A toy drone's camera looks out through a ball-shaped eye, 22° below level. The eye covers the lens and gives the drone its face. Datum: the ball's centre.

- Housing: a 14.2 mm round opening with a level axis. The front wall's inner face is 0.5 mm ahead of the centre. The housing closes round the eye in two halves.
- Inside, ribs stand from 7.3 to 8.4 mm either side. They leave a gap from 0.75 mm below the centre to 1.8 mm above.
- Lens: a 7 mm barrel along the line of sight, its front 4.4 mm ahead of the centre. It sits on a ribbon from the camera's board. The view needs a hole of at least 3 mm.
- The eye must neither fall out nor turn. It carries no load beyond knocks.
- 100,000 a year.

A 14 mm ball fills the opening with 0.1 mm all round, and looks the same at any tilt. I cut it off 2.8 mm behind the centre, since nothing behind that shows.

Two lugs, 16.4 mm over their ends, are too wide for the opening, so the front wall keeps the eye in. They are 1.4 mm thick and lie in the gap between the ribs, which stops the eye about 2.5° below its 22° tilt. Alone, they wouldn't stop it turning up: the gap is level and 2.55 mm high, so the eye could swing up by 22° and look straight ahead, and a lens on a ribbon can't be counted on to hold it. So each lug has a heel under its rear end, 0.8 mm long, which reaches 1.5 mm below the line of sight. At 22° the heel's lowest corner lies 1.5 × cos 22° - 2.0 × sin 22° = 0.64 mm below the centre, and 2.4 mm behind it. That is 0.11 mm above the lower ribs' ends, which leaves about 2.6° of play upward. The eye goes in with its heels down; the other way up, it can't reach its tilt. No screw or glue is needed.

Inside, a short collar with a 7.2 mm bore slips over the lens barrel and centres the 3.2 mm pupil on it.

It is moulded in ABS, hollow, with a 1.3 mm wall that thins to 0.7 mm at the back edge, because a solid ball would sink as it cools. The mould parts at the ball's equator, and steps back beside the lugs to the front of the heels. The hollow between each heel and the equator is filled, out to 7.1 mm from the middle, which clears the ribs by 0.2 mm. So both halves draw straight.

The part in build123d (millimetres):

```python
"""Camera eye, about the ball's centre. +z is the line of sight, 22° below level once fitted; the lugs lie along x, and +y points down."""

import math
from build123d import *

PLATE = 1.0
DRAFT = 0.6
GAP = 0.1  # between mouldings that only locate each other
BALL_D = 14
BALL_BACK = 2.8
BALL_PUPIL = 3.2
HEEL, HEEL_L = 1.5, 0.8  # reach below the line of sight, and length along it
BARREL_D = 7
BARREL_OUT = 4.4
BASE = (Align.CENTER, Align.CENTER, Align.MIN)
TOP = (Align.CENTER, Align.CENTER, Align.MAX)


def post(d, root, tip, at=(0, 0), draft=DRAFT):
    """A round boss or core pin, d across at its tip and drafted toward its root."""
    grow = abs(tip - root) * math.tan(math.radians(draft))
    plane = Plane((*at, root), x_dir=(1, 0, 0), z_dir=(0, 0, math.copysign(1, tip - root)))
    return Solid.make_cone(d / 2 + grow, d / 2, abs(tip - root), plane) if draft else Solid.make_cylinder(d / 2, abs(tip - root), plane)


r, hollow = BALL_D / 2, BALL_D / 2 - 1.3
with BuildPart() as eye:
    Sphere(r)
    split(bisect_by=Plane.XY.offset(-BALL_BACK))
    Box(BALL_D + 2.4, 1.4, BALL_BACK, align=TOP)  # lugs that stand behind the housing's front
    with Locations((0, HEEL, -BALL_BACK)):
        Box(BALL_D + 2.4, 2, HEEL_L, align=(Align.CENTER, Align.MAX, Align.MIN))  # heels that keep the eye from turning up
        Box(BALL_D + 2 * GAP, 2, BALL_BACK, align=(Align.CENTER, Align.MAX, Align.MIN))  # fills the undercut between heels and equator
    Sphere(hollow, arc_size1=0, align=BASE, mode=Mode.SUBTRACT)
    Cylinder(hollow, BALL_BACK, align=TOP, mode=Mode.SUBTRACT)
    add(post(BARREL_D + 2 * (PLATE + GAP), BARREL_OUT, 1.4))  # centres it on the lens barrel
    add([post(BARREL_D + 2 * GAP, 0, BARREL_OUT), post(BALL_PUPIL, 3, r, draft=0)], mode=Mode.SUBTRACT)

result = eye.part
```
